- Presses a roller on solder wire against a driven wheel, opens by thumb, and tells a switch when the wire has run out.
- Datum: pivot, a 4 mm shoulder 6 mm long; x right, z up.
- Roller: ball bearing 4 x 13 x 5 at (-12.5, -22), on an M4 screw. It must open 2.3 mm to the right.
- Spring: pushes left at z = -46, on a seat at x = -10; 5 to 24 N. The nip needs 10 to 50 N.
- Switch: left of the lever at z = -46, pressed by an adjustable M3 screw, whose tail also guides the spring.
- Housing: its top is at z = 24, with a gap from x = -6.6 to 7. The thumb works above it.
- 200 a year, indoors.

The spring is weaker than the nip must be, so the lever multiplies it: 46 mm to the spring against 22 to the roller gives 2.1, and 24 N becomes 50.

It is a flat shape with two holes across it and one through its foot, milled from 6061 flat bar and anodised. At 5.8 mm thick it keeps 0.2 mm of play on the 6 mm shoulder. Forces are small: 24 N at 24 mm from the roller's screw bends that section by a few MPa, so the holes set the widths.

The tail is 9 mm wide and rises to 63 mm above the pivot, 39 above the housing, for the thumb. Opening the roller 2.3 mm takes 6 degrees, which moves the tail 2.5 mm at the housing's top; the gap leaves 2.6.

The foot is 7 mm deep, threaded M3 right through. One screw then serves both sides: its tip sets the switch, its tail holds the spring.

The part in CadQuery (millimetres):

```python
"""Feeder lever. The pivot, the brief's datum, lies here at x = 96, z = 212, and runs along y."""

import cadquery as cq

LEAD_IN = 0.5
B624 = (4, 13, 5)
STEM_D = 4
FEEDER_Z = (144, 236)
WHEEL_AT = (69, sum(FEEDER_Z) / 2)
WHEEL_D = 16
ROLLER_X = WHEEL_AT[0] + (WHEEL_D + B624[1]) / 2
LEVER_TAIL = (92, 101)
LEVER_TOP = 275
LEVER_PIVOT = (96, 212)
LEVER_Y = (52.1, 57.9)
LEVER_TOE = 86
KNOB_Z = 166
LEVER_HEEL = ROLLER_X - 4.5

LEVER_MID = sum(LEVER_Y) / 2

(t0, t1), (front, back), z, heel = LEVER_TAIL, LEVER_Y, WHEEL_AT[1], LEVER_HEEL

# corners (x, z, radius)
corners = [
    (heel, KNOB_Z - 5, 2),
    (LEVER_TOE, KNOB_Z - 5, 2),
    (LEVER_TOE, KNOB_Z + 7, 4),
    (t1, z + 12, 10),
    (t1, LEVER_TOP, 2),
    (t0, LEVER_TOP, 2),
    (t0, LEVER_PIVOT[1] - 4, 6),
    (heel, z + 4, 4),
]

lever = (
    cq.Workplane("XZ", origin=(0, back, 0))
    .polyline([(cx, cz) for cx, cz, _ in corners])
    .close()
    .extrude(back - front)
)
for cx, cz, r in corners:
    lever = lever.edges(cq.selectors.NearestToPointSelector((cx, LEVER_MID, cz))).fillet(r)

lever = (
    lever
    # H7 bore for the stem, with a lead-in
    .copyWorkplane(cq.Workplane("XZ", origin=(LEVER_PIVOT[0], front, LEVER_PIVOT[1])))
    .cskHole(STEM_D, STEM_D + 2 * LEAD_IN, 90)
    # M4 for the roller
    .copyWorkplane(cq.Workplane("XZ", origin=(ROLLER_X, front, z)))
    .hole(4)
    # M3 for the knob
    .copyWorkplane(cq.Workplane("YZ", origin=(LEVER_TOE, LEVER_MID, KNOB_Z)))
    .hole(3)
)

result = lever
```
